- Job: bring grease from outside a closed gear housing to the teeth of a small pinion inside, without opening anything.
- Datum: the plane where the nipple seats, 0.9 mm outside the housing's wall. The wall is 25 mm thick there and has a level 10.02 mm bore, aimed at the pinion's axis.
- The pinion's nearest tooth tips pass 206.8 mm in from the datum.
- A wheel's hub turns 19 mm above the bore's axis. A large gear's rim comes within 17 mm of that axis at the inner end.
- Outside, a standard M6 grease nipple with 5.5 mm of thread and a 7 mm hexagon must fit.
- No load but grease pressure and the grease gun's push. Paint mist outside, grease inside.
- 200 a year.

A straight tube does the whole job, so this is thick S235 tube, 10 mm outside and 5 mm inside, ground outside to h9, sawn to length and blackened. As drawn, tube can be 0.08 mm over size and wouldn't enter the 10.02 mm bore. The bore is also the tapping size for M6, so the nipple's end needs only a tap, run 8 mm deep for the 5.5 mm thread.

Length is the choice that matters. At 203 mm the open end stops 3.8 mm short of the tooth tips: near enough to put grease on the teeth, with room for the length to vary. The tube's 5 mm radius leaves 14 mm to the hub above and 12 mm to the large gear's rim.

The wall holds 25 mm of the tube and the rest stands free, carrying only its own weight. The tube slides in its bore and has no shoulder, so it is glued in with retaining compound, its end 0.9 mm proud of the wall. Unglued, the grease gun could push it into the turning teeth. The first 4 cm³ of grease only fill the bore, which the fitter must know at first greasing.

The part in build123d (millimetres):

```python
"""Long grease lance. The nipple seats at Z = 0, and -Z points into the housing, where the tube lies level."""

from build123d import *

TAP_DRILL = {3: 2.5, 4: 3.3, 5: 4.2, 6: 5, 8: 6.8, 10: 8.5, 12: 10.2, 14: 12.5, 16: 14, 20: 17.5}
LANCE_D, LANCES = 10, {"Long grease lance": (203, 264), "Short grease lance": (118, 294)}  # length, and height in the robot, which isn't used here
WAY = {"X": Vector(1, 0, 0), "Y": Vector(0, 1, 0), "Z": Vector(0, 0, 1)}
CUT = Mode.SUBTRACT


def across(axis, level):
    """The sketch plane square to an axis; it has the two other coordinates in their order."""
    return {"X": Plane.YZ.offset(level), "Y": Plane.XZ.offset(-level), "Z": Plane.XY.offset(level)}[axis]


def sites(facing, level, points=((0, 0),)):
    """Places on a face that looks along "+Z", "-Y" and so on."""
    plane, way = across(facing[1], level), WAY[facing[1]] * (1 if facing[0] == "+" else -1)
    return [Plane(plane.from_local_coords(p), x_dir=plane.x_dir, z_dir=way).location for p in points]


def site(facing, level, point=(0, 0)):
    return sites(facing, level, [point])[0]


def disc(r, *at):
    with BuildSketch() as sketch:
        with Locations(*(at or [(0, 0)])):
            Circle(r)
    return sketch.sketch


def pad(sketch, axis, start, end, draft=0, mode=Mode.ADD):
    """Extrudes a sketch along an axis; with draft it narrows toward the end."""
    plane = across(axis, start)
    solid = extrude(sketch, abs(end - start), dir=(0, 0, 1), taper=draft, mode=Mode.PRIVATE)
    if plane.z_dir.dot(WAY[axis]) * (end - start) < 0:
        solid = solid.mirror(Plane.XY)
    add(plane * solid, mode=mode)


def holes(places, d, depth):
    with Locations(*places):
        Cylinder(d / 2, depth, align=(Align.CENTER, Align.CENTER, Align.MAX), mode=CUT)


name = "Long grease lance"

with BuildPart() as part:
    pad(disc(LANCE_D / 2) - disc(TAP_DRILL[6] / 2), "Z", 0, -LANCES[name][0])
    holes([site("+Z", 0)], 6, 8)

result = part.part
```
